In a robot mower the cutter motor rides in a glass-filled nylon cup, 76 mm in diameter, that slides up and down through the chassis floor. This part guides it and stops it from turning. Heights are from the floor's underside. The cup has two opposite keys, 4 mm proud, one 3.2 and one 2.2 mm wide, which pass up to 1 N m; its lugs must come to rest 24 mm up at the lowest setting. The floor is 3 mm thick, with a 98 mm hole and 3.9 mm holes, for 3.5 x 13 thread-forming screws driven from above, on a 57 mm radius at 20, 65, 110, 155, 205, 250, 295 and 340° from the wide key. A rubber bellows needs a closed round seat of 91 mm, from 4 to 12 mm below the floor. Wet grass lies below and electronics above. 50,000 a year.

Acetal slides dry on nylon and hardly swells, so it can be moulded to size. The nylon cup does swell, and the bore, 76.8 mm at the foot and slightly wider above, leaves it at least 0.4 mm a side. The bore is 36 mm long, from 12 below the floor to 24 above, and its top face is the stop for the cup's lugs.

The keyways are 3.5 and 2.5 mm wide at the foot, so the cup goes in one way only. At 1 N m each key presses with about 13 N.

Below the floor the keyways cut through the guide's wall. A separate collar, 2 mm thick and 91 mm across, stands outside them, so the bellows gets an unbroken seat.

The flange is 136 mm across and 3.6 thick. Its groove, 1.5 deep for a 2 mm O-ring, lies outside the eight screws and keeps their holes on the dry side.

The part in CadQuery (millimetres):

```python
"""Cup guide. A closed collar outside the keyways takes the cuff of the bellows.
z = 0 is the ground; the floor's underside lies at FLOOR_Z, 118 mm up."""

import math
import cadquery as cq

SIDES = (1, -1)
DRAFT = 1
FLOOR_Z = 118
CUT_RANGE = (20, 60)
CUP_R = 38
CUP_LUG_Z = 122
KEY_W = (3.2, 2.2)
GUIDE_Z, GUIDE_BORE, GUIDE_SCREW, GUIDE_SEAL = (106, CUT_RANGE[0] + CUP_LUG_Z), 98, 57, 63
GUIDE_PLAY, CUFF_R = 0.4, CUP_R + 7.5  # the play a side leaves the nylon cup room to swell
GUIDE_TURNS = (20, 65, 110, 155, 205, 250, 295, 340)
PILOT = 2.8
BOSS = 7.6


def cone(d, a, b, draft=DRAFT):
    """A round boss or hole, d across at a, that narrows toward b."""
    a, b = cq.Vector(*a), cq.Vector(*b)
    length = (b - a).Length
    return cq.Solid.makeCone(d / 2, d / 2 - length * math.tan(math.radians(draft)), length, a, b - a)


def profile(points):
    """A sketch to revolve about Z, from (radius, height)."""
    return cq.Workplane("XZ").polyline(points).close()


def boss(d, x, y, tip, root, draft=DRAFT):
    """An upright boss or drafted hole, d across at its tip."""
    return cone(d, (x, y, tip), (x, y, root), -draft)


def guide_screws():
    return [(GUIDE_SCREW * math.cos(math.radians(turn)), GUIDE_SCREW * math.sin(math.radians(turn))) for turn in GUIDE_TURNS]


(low, top), r, under = GUIDE_Z, CUP_R + GUIDE_PLAY, FLOOR_Z - 3.6
AXIS = (0, 0, 0), (0, 1, 0)

part = profile([
    (0, low), (r + 3, low), (r + 3.1, under), (GUIDE_SEAL + 5, under), (GUIDE_SEAL + 5, FLOOR_Z),
    (GUIDE_BORE / 2 - 0.2, FLOOR_Z), (GUIDE_BORE / 2 - 0.3, FLOOR_Z + 2), (GUIDE_BORE / 2 - 0.8, FLOOR_Z + 2.5),
    (GUIDE_BORE / 2 - 2, FLOOR_Z + 2.5), (GUIDE_BORE / 2 - 2.1, FLOOR_Z), (r + 3.1, FLOOR_Z), (r + 2.8, top), (0, top),
]).revolve(360, *AXIS)
cuff = profile([(CUFF_R - 2, low), (CUFF_R, low), (CUFF_R + 0.1, under), (CUFF_R - 2.1, under)]).revolve(360, *AXIS)
part = part.union(cuff)

# the keyways' walls
length, width, height = 2 * CUP_R + 14.4, KEY_W[0] + 6, top - (FLOOR_Z - 1)
inset = height * math.tan(math.radians(0.6))
foot = cq.Sketch().rect(length, width).vertices().fillet(1.5).reset()
head = cq.Sketch().rect(length - 2 * inset, width - 2 * inset).vertices().fillet(1.5 - inset).reset()
walls = (
    cq.Workplane("XY", origin=(0, 0, FLOOR_Z - 1))
    .placeSketch(foot, head.moved(cq.Location(cq.Vector(0, 0, height))))
    .loft(ruled=True)
)
part = part.union(walls)

# screw bosses and their pilot holes
screws = cq.Workplane("XY").pushPoints(guide_screws())
screw_boss = boss(BOSS, 0, 0, FLOOR_Z - 13, under + 1)
pilot = cone(PILOT + 0.1, (0, 0, FLOOR_Z), (0, 0, FLOOR_Z - 11.2), 0.6)
part = part.union(screws.eachpoint(lambda loc: screw_boss.moved(loc)))
part = part.cut(screws.eachpoint(lambda loc: pilot.moved(loc)))

# the cup's bore
part = part.cut(profile([(0, low), (r, low), (r + 0.33, top - 0.6), (r + 0.9, top), (0, top)]).revolve(360, *AXIS))

# keyways, wider toward the top
spread = 2 * (top - low) * math.tan(math.radians(0.55))
for side, key in zip(SIDES, KEY_W):
    keyway = (
        cq.Workplane("XY", origin=(side * CUP_R, 0, low))
        .rect(8 + 2 * GUIDE_PLAY, key + 0.3)
        .workplane(offset=top - low)
        .rect(8 + 2 * GUIDE_PLAY + spread, key + 0.3 + spread)
        .loft(ruled=True)
    )
    part = part.cut(keyway)

# the seal's groove
groove = profile([(GUIDE_SEAL + side * 1.35, FLOOR_Z - depth) for side, depth in ((1, 0), (-1, 0), (-1, 1.5), (1, 1.5))])
part = part.cut(groove.revolve(360, *AXIS))

result = part
```
